200 covers a year are needed for the opening in a mower's engine hood. They cover the engine and let its hot air out. Sizes run from the middle of the hood's front crease, sideways and back along its flat top. The opening has corners at ±95, 130 and at ±212, 330 and 515. M6 threads wait in the hood at (0, 80), (±102, 80), (±264, 342) and (±264, 512), and the hood ends at 552. A separate grille hangs under the cover on four M6 screws, at (±79, 150) and (±138, 250), and needs an open window between them. The cover is taken off by hand for refuelling. It sees rain, engine heat and vibration.

Raising the cover makes room for air outlets round its sides. The top stands 24 mm above the hood on six rims that slope at 45 degrees, which also stiffen a sheet of only 1.5 mm DC01. It is laser-cut and folded from one blank, which needs no press tool at 200 a year.

Slots 6 mm wide run along the four side rims, about 45 cm² in all. The top has a window over the grille and a hand slot of 104 x 32 mm for lifting the cover off.

Five rims end in an 11 mm flange on the hood, with 24 mm wide tabs where the seven screws are. The rear rim has none: it lands at about 549 mm, and a flange would hang over the hood's end at 552.

The part in build123d (millimetres):

```python
"""Hatch. z = 0 is the hood's top."""

import math
from itertools import pairwise
from build123d import *

CLEAR = {3: 3.4, 4: 4.5, 5: 5.5, 6: 6.6, 8: 9, 10: 11, 12: 13, 16: 16.5}  # clearance holes
SEAM_GAP = 0.02  # each side of a welded corner
HATCH_T, HATCH_H, HATCH_FOLD = 1.5, 24, 45
HATCH_EDGE = [(109, 118), (226, 321), (226, 526)]
HATCH_SIDE_BOLTS, HATCH_FRONT_BOLT, HATCH_FOOT, HATCH_FLANGE = [(264, 342), (264, 512)], (102, 80), (24, 11), 11
HAND_SLOT, HAND_SLOT_Y = (104, 32), 460
RIM_SLOT_W, RIM_SLOT_DROP, RIM_SLOT_END = 6, 14, 15
INSERT_WINDOW, INSERT_BOLTS = [(76, 163, 2), (128, 236, 2)], [(79, 150), (138, 250)]


def mirrored(corners):
    """A symmetric outline from its +x half."""
    return [*corners, *((-c[0], *c[1:]) for c in reversed(corners))]


HATCH_BOLTS = [*mirrored([HATCH_FRONT_BOLT, *HATCH_SIDE_BOLTS]), (0, HATCH_FRONT_BOLT[1])]


def outline(corners):
    """A flat face through corners (u, v), or (u, v, radius) where one is rounded."""
    spots, turns = [Vector(c[0], c[1]) for c in corners], []
    for k, p in enumerate(spots):
        radius = corners[k][2] if len(corners[k]) > 2 else 0
        back, on = (spots[k - 1] - p).normalized(), (spots[(k + 1) % len(spots)] - p).normalized()
        half = math.radians(back.get_angle(on)) / 2
        reach = radius / math.tan(half)
        turns.append([p + back * reach, p + (back + on).normalized() * radius * (1 / math.sin(half) - 1), p + on * reach] if radius else [p])
    edges = [Edge.make_three_point_arc(*turn) for turn in turns if len(turn) > 1]
    edges += [Edge.make_line(a[-1], b[0]) for a, b in pairwise([*turns, turns[0]]) if (a[-1] - b[0]).length > 1e-6]
    face = Face(Wire(edges))
    return face if face.normal_at().Z > 0 else -face


def meet(a, b, c):
    """The point that three planes share."""
    p, q, r = a.z_dir, b.z_dir, c.z_dir
    return (q.cross(r) * p.dot(a.origin) + r.cross(p) * q.dot(b.origin) + p.cross(q) * r.dot(c.origin)) / p.dot(q.cross(r))


def folded_from(face, a, b, angle):
    """The plane of a flange that is folded down by angle along a to b, with the face on the left of that line."""
    along = (Vector(b) - Vector(a)).normalized()
    return Plane(a, along, face.z_dir.rotate(Axis((0, 0, 0), along), angle))


class Wall:
    """One flat wall of a folded piece: its corners in space, each (x, y, z) or (x, y, z, radius)."""

    def __init__(self, corners, outward):
        self.corners = [Vector(*tuple(c)[:3]) for c in corners]
        self.plane = Plane(self.corners[0], (self.corners[1] - self.corners[0]).normalized(), outward)
        self.face = self.whole = outline([(*self.flat(p), *tuple(c)[3:]) for p, c in zip(self.corners, corners)])

    def flat(self, p):
        return (p - self.plane.origin).dot(self.plane.x_dir), (p - self.plane.origin).dot(self.plane.y_dir)

    def holds(self, p):
        return abs((p - self.plane.origin).dot(self.plane.z_dir)) < 1e-4 and self.whole.is_inside(self.flat(p))

    def inward(self, a, b):
        """Square to the edge a-b, into the wall; None if that is no edge of it."""
        across = self.plane.z_dir.cross(b - a).normalized()
        ways = [w for w in (across, -across) if all(self.holds(a + (b - a) * f + w * 0.01) for f in (0.3, 0.7))]
        return ways[0] if len(ways) == 1 else None

    def trim(self, a, b, depth, relief=0.0):
        """Takes a strip off along a-b; where the wall runs on past an end, a relief notch frees the bend."""
        along, inward = (b - a).normalized(), self.inward(a, b)
        strips = [(a, b, depth)]
        for end, way in ((a, -along), (b, along)):
            runs_on = self.holds(end + way * 0.5 + inward * 0.001)
            strips.append((end, end + way * ((relief or depth) if runs_on else 6 * depth), depth + relief * runs_on))
        self.face = self.face.cut(*(outline([self.flat(v) for v in (p - inward, q - inward, q + inward * d, p + inward * d)]) for p, q, d in strips))
        self.face = self.face.faces().sort_by(SortBy.AREA)[-1]

    def span(self, start, along, length):
        """From where to where the trimmed wall reaches along a line."""
        ends = [[self.plane.from_local_coords(Vector(v)) - start for v in edge.vertices()] for edge in self.face.edges()]
        spans = [sorted(p.dot(along) for p in pair) for pair in ends if all(p.cross(along).length < 1e-4 for p in pair)]
        return max(spans, key=lambda s: min(s[1], length) - max(s[0], 0))


def normal_of(corners):
    spots = [Vector(*tuple(c)[:3]) for c in corners]
    return sum((a.cross(b) for a, b in pairwise([*spots, spots[0]])), Vector()).normalized()


def folded(t, outward, base, *flanges, radius=None, beside=()):
    """A piece folded from sheet of thickness t. The walls are given on the face that looks outward; a flange hangs by its
    first two corners on an edge of an earlier wall. Other edges that walls share, or share with those beside, are seams."""
    radius = radius or t
    normal = normal_of(base)
    walls, bends = [Wall(base, normal * math.copysign(1, normal.dot(Vector(outward))))], []
    for corners in flanges:
        a, b = (Vector(*tuple(c)[:3]) for c in corners[:2])
        parent = next(w for w in walls if w.inward(a, b) is not None)
        leaves, enters = -parent.inward(a, b), Wall(corners, normal_of(corners)).inward(a, b)
        axis, angle = leaves.cross(enters).normalized(), leaves.get_angle(enters)
        walls.append(Wall(corners, parent.plane.z_dir.rotate(Axis((0, 0, 0), axis), angle)))
        face_r = -(radius + t) if enters.dot(parent.plane.z_dir) < 0 else radius
        setback = abs(face_r) * math.tan(math.radians(angle / 2))
        bends.append((parent, walls[-1], a, b, leaves, enters, axis, angle, face_r, setback))
    others = [Wall(corners, normal_of(corners)) for corners in beside]
    for wall in walls:
        for other in walls + others:
            if other is wall or any({wall, other} == {bend[0], bend[1]} for bend in bends):
                continue
            for a, b in pairwise([*wall.corners, wall.corners[0]]):
                if all(any((p - q).length < 1e-4 for q in other.corners) for p in (a, b)) and other.inward(a, b) is not None:
                    corner = math.radians(wall.inward(a, b).get_angle(other.inward(a, b)))
                    wall.trim(a, b, t / math.tan(corner / 2) + (0.15 if other in walls else SEAM_GAP))
    for parent, child, a, b, *_, setback in bends:
        parent.trim(a, b, setback, relief=t)
        child.trim(a, b, setback)
    solids = [Solid.extrude(wall.plane * wall.face, -wall.plane.z_dir * t) for wall in walls]
    for parent, child, a, b, leaves, enters, axis, angle, face_r, setback in bends:
        along, length, start = (b - a).normalized(), (b - a).length, a - leaves * setback
        (p0, p1), (c0, c1) = parent.span(start, along, length), child.span(a + enters * setback, along, length)
        low, high = max(0, c0, p0 + (t / 2 if p0 > 1e-3 else 0)), min(length, c1, p1 - (t / 2 if p1 < length - 1e-3 else 0))
        down = -parent.plane.z_dir * t
        section = Face(Wire.make_polygon([start + along * low, start + along * high, start + along * high + down, start + along * low + down]))
        solids.append(Solid.revolve(section, angle, Axis(start + parent.plane.z_dir * face_r, axis)))
    return solids[0].fuse(*solids[1:], tol=1e-5).clean()


top = [Vector(*c, HATCH_H) for c in mirrored(HATCH_EDGE)]
edges = list(pairwise([*top, top[0]]))
facets, seat = [folded_from(Plane.XY, a, b, HATCH_FOLD) for a, b in edges], Plane.XY.offset(HATCH_T)
low = [meet(facets[k - 1], facets[k], seat) for k in range(len(top))]
rims = [[a, b, low[(k + 1) % len(top)], low[k]] for k, (a, b) in enumerate(edges)]
width, past = HATCH_FOOT

def foot(a, b):
    """The flange along a rim's lower edge, with a tab for each of its bolts."""
    along = (b - a).normalized()
    out = along.cross(Vector(0, 0, 1))
    bolts = sorted(((Vector(*at) - a).dot(along), (Vector(*at) - a).dot(out)) for at in HATCH_BOLTS)
    edge = [(0, HATCH_FLANGE, 2), ((b - a).length, HATCH_FLANGE, 2)]
    for u, v in (at for at in bolts if 0 < at[0] < (b - a).length and 0 < at[1] < width):
        edge[-1:-1] = [(u - width / 2, HATCH_FLANGE, 1), (u - width / 2, v + past, 10), (u + width / 2, v + past, 10), (u + width / 2, HATCH_FLANGE, 1)]
    return [b, a, *((*(a + along * u + out * v), r) for u, v, r in edge)]

with BuildPart() as hatch:
    add(folded(HATCH_T, (0, 0, 1), top, *rims, *(foot(low[k], low[(k + 1) % len(top)]) for k in (0, 1, 3, 4, 5))))
    with BuildSketch(Plane.XY.offset(HATCH_H)):
        add(outline(mirrored(INSERT_WINDOW)))
        with Locations((0, HAND_SLOT_Y)):
            RectangleRounded(*HAND_SLOT, 3)
        with Locations(*mirrored(INSERT_BOLTS), *HATCH_BOLTS):
            Circle(CLEAR[6] / 2)
    extrude(amount=-HATCH_H, mode=Mode.SUBTRACT)
    for k in (0, 1, 3, 4):  # air slots in the side rims
        length = (edges[k][1] - edges[k][0]).length
        with BuildSketch(facets[k]):
            with Locations((length / 2, -RIM_SLOT_DROP)):
                SlotOverall(length - 2 * RIM_SLOT_END, RIM_SLOT_W)
        extrude(amount=HATCH_T + 0.5, both=True, mode=Mode.SUBTRACT)

result = hatch.part
```
